We need a buffer for the end stops of a small air-driven swivel unit. It travels on a steel post 10 mm thick, which has a 4 mm hole straight through, and lands on the flat 13 mm head of a fixed screw, in line with that hole.

Between post and head there are at most 4.7 mm at the end of the swing. Each landing brings up to 0.3 J, three times a second, and afterwards the air keeps pressing with 510 N. The far side of the post must stay flush. The fitter pushes the buffer in by hand or with a light press, without glue, and can pull it out when it is worn. Some grease is about. Two per unit, 20,000 a year.

The head of the buffer uses the screw's full 13 mm and stands 4.5 mm high, just inside the gap. That is 0.6 cm³ of material for 0.3 J, or 0.5 J/cm³. Whether it lasts at three landings a second has to be tested. TPU is elastic and tough, and can be injection moulded in one shot with its stem.

The landing face is 11.8 mm across, since its edge is chamfered by 0.6 mm so that it does not tear. The steady 510 N press it with 4.7 MPa.

The stem is 3.9 mm thick and enters the hole freely. Six small ribs bring it to 4.4 mm across, and crush as it goes in; they hold without glue and still let it be pulled. At 9.5 mm it ends half a millimetre inside the post. The mould parts under the head, away from the landing face.

CAD program (build123d, mm):

```python
"""Cushion pad. A buffer whose stem holds in the post by six crush ribs."""

from build123d import *

PAD_D, PAD_T, PAD_HOLE_D, PAD_STEM_L, PAD_RIB_D, PAD_GRIP = 13, 4.5, 4, 9.5, 0.9, 0.4


def turned(*points):
    """A solid of revolution about z from (radius, height) corners."""
    with BuildPart() as solid:
        with BuildSketch(Plane.XZ):
            Polygon(*points, align=None)
        revolve(axis=Axis.Z)
    return solid.part


stem = PAD_HOLE_D / 2 - 0.05
with BuildPart() as pad:
    add(turned((0, -PAD_T), (PAD_D / 2 - 0.6, -PAD_T), (PAD_D / 2 - 0.04, 0.6 - PAD_T), (PAD_D / 2, 0), (stem, 0),
               (stem - 0.06, PAD_STEM_L - 0.8), (stem - 0.5, PAD_STEM_L), (0, PAD_STEM_L)))
    with PolarLocations((PAD_HOLE_D + PAD_GRIP - PAD_RIB_D) / 2, 6):
        add(turned((0, 0), (PAD_RIB_D / 2, 0), (PAD_RIB_D / 2 - 0.05, PAD_STEM_L - 2), (0.05, PAD_STEM_L - 1), (0, PAD_STEM_L - 1)))

result = pad.part
```
